- Trim at the foot of a mast, hiding the joint where the mast plugs into a tank. It stays on the mast when that is pulled out.
- Datum: the tank's top face, z = 0, on the mast's axis.
- Mast: 70 tube.
- Socket on the tank: a ring of radius 39.9, z = 0 to 11.5. Its bore is 75 round the O-ring and opens to 76.2 at the top. A 69.5 × 3 O-ring on the mast must end up seated in it, on a floor at z = 7.3; squeezed to 2.5 across, it stands about 3.3 high, its top near z = 10.6.
- Two lids close round the collar from z = 11.5 to 18.5, with a cut-out 102 square, corners 29.
- Filler cap: radius 39 at (64, -80), z = 9.5 to 12; it must come out with the mast in place.
- Load: a light push by hand as the mast goes in.
- Splashes of disinfectant; 1,000 a year.

The lids' cut-out gives the plan: 100 square, which leaves about 1 mm all round. The corners are rounded to 28, and not only to match the lids. A sharp corner would lie 33 from the filler's axis and run into the cap's 39 radius; rounded, it clears the cap by about 4.

It is moulded in ABS with a 3 mm wall and bonded to the mast. Its foot meets the tank's top.

Above z = 22.5 the sides slope in to 78 at the top, 53.5 up, where a 70.15 hole fits the tube closely. That alone wouldn't keep the collar square. A sleeve inside stands off the tube by 0.45 at its foot and 0.08 near the top, and centres it along its length. Four ribs brace the sleeve against the sides.

The ribs end at z = 11.5, level with the socket's top. As the mast goes in, a ring that has ridden up must be pushed back into its seat. Ribs alone wouldn't do that: they stop about 1 above the seated ring, and would touch it at only four spots, some 57 apart, between which the soft rubber stays up. So the sleeve, moulded in one with the ribs, runs from the roof down to z = 10.7, just over the seated ring. At its foot it is 70.9 inside and 74 outside, so that it enters the socket and presses on the ring all round. Its bore narrows upward and its outside widens, which lets it off the mould's core.

Just under the roof the sleeve runs into the four sides. The plastic is about 5 thick there and could sink, so the collar is filled from the hole's edge, close by.

CAD program (CadQuery, mm):

```python
"""Collar. z is measured from the floor: the tank's top face, z = 0 in the brief, lies at TANK_COVER_TOP, 706.5."""

import cadquery as cq

WALL = 3  # ABS shells
PP_WALL = 2.5
TANK_TOP = 704
TANK_COVER_TOP = TANK_TOP + PP_WALL
SOCKET_TOP = 718
MAST_D = 70
COLLAR_W, COLLAR_R, COLLAR_KNEE, COLLAR_TOP_W, COLLAR_TOP = 100, 28, 729, 78, 760
SLEEVE_FOOT = TANK_COVER_TOP + 10.7  # just over the seated O-ring
SLEEVE_L = COLLAR_TOP - 1 - SLEEVE_FOOT  # it ends within the roof


def pad(z, half_x, half_y, radius, x=0):
    """A rounded rectangle at height z."""
    sketch = cq.Sketch().rect(2 * half_x, 2 * half_y).vertices().fillet(radius)
    return sketch.moved(cq.Location(cq.Vector(x, 0, z)))


def peg(z, length, d, d_end):
    """A boss or bore that rises from z and tapers to d_end."""
    return cq.Workplane(obj=cq.Solid.makeCone(d / 2, d_end / 2, length, cq.Vector(0, 0, z)))


def collar_form(inset):
    rows = [
        (TANK_COVER_TOP - inset, COLLAR_W + 0.6, COLLAR_R + 0.3),
        (COLLAR_KNEE - inset / 5, COLLAR_W, COLLAR_R),
        (COLLAR_TOP - inset, COLLAR_TOP_W + inset / 2, COLLAR_R + 3),
    ]
    pads = [pad(z, w / 2 - inset, w / 2 - inset, r - inset) for z, w, r in rows]
    return cq.Workplane("XY").placeSketch(*pads).loft(ruled=True)


# four ribs brace the sleeve; they end level with the socket's top
rib = (
    cq.Workplane("XY")
    .placeSketch(
        pad(SOCKET_TOP, 8, 0.65, 0.3, x=MAST_D / 2 + 8 + 0.45),
        pad(COLLAR_TOP - 1, 8, 1, 0.3, x=MAST_D / 2 + 8 + 0.08),
    )
    .loft()
    .intersect(collar_form(WALL / 2))
)

collar = collar_form(0).faces(">Z").edges().fillet(3).cut(collar_form(WALL))
for angle in (0, 90, 180, 270):
    collar = collar.union(rib.rotate((0, 0, 0), (0, 0, 1), angle))

# sleeve that centres it on the mast and pushes the O-ring into its seat
collar = (
    collar.union(peg(SLEEVE_FOOT, SLEEVE_L, MAST_D + 4, MAST_D + 4.6))
    .cut(peg(SLEEVE_FOOT, SLEEVE_L, MAST_D + 0.9, MAST_D + 0.1))
    .cut(cq.Workplane("XY", origin=(0, 0, COLLAR_TOP - 5)).circle((MAST_D + 0.15) / 2).extrude(10))
)

result = collar
```
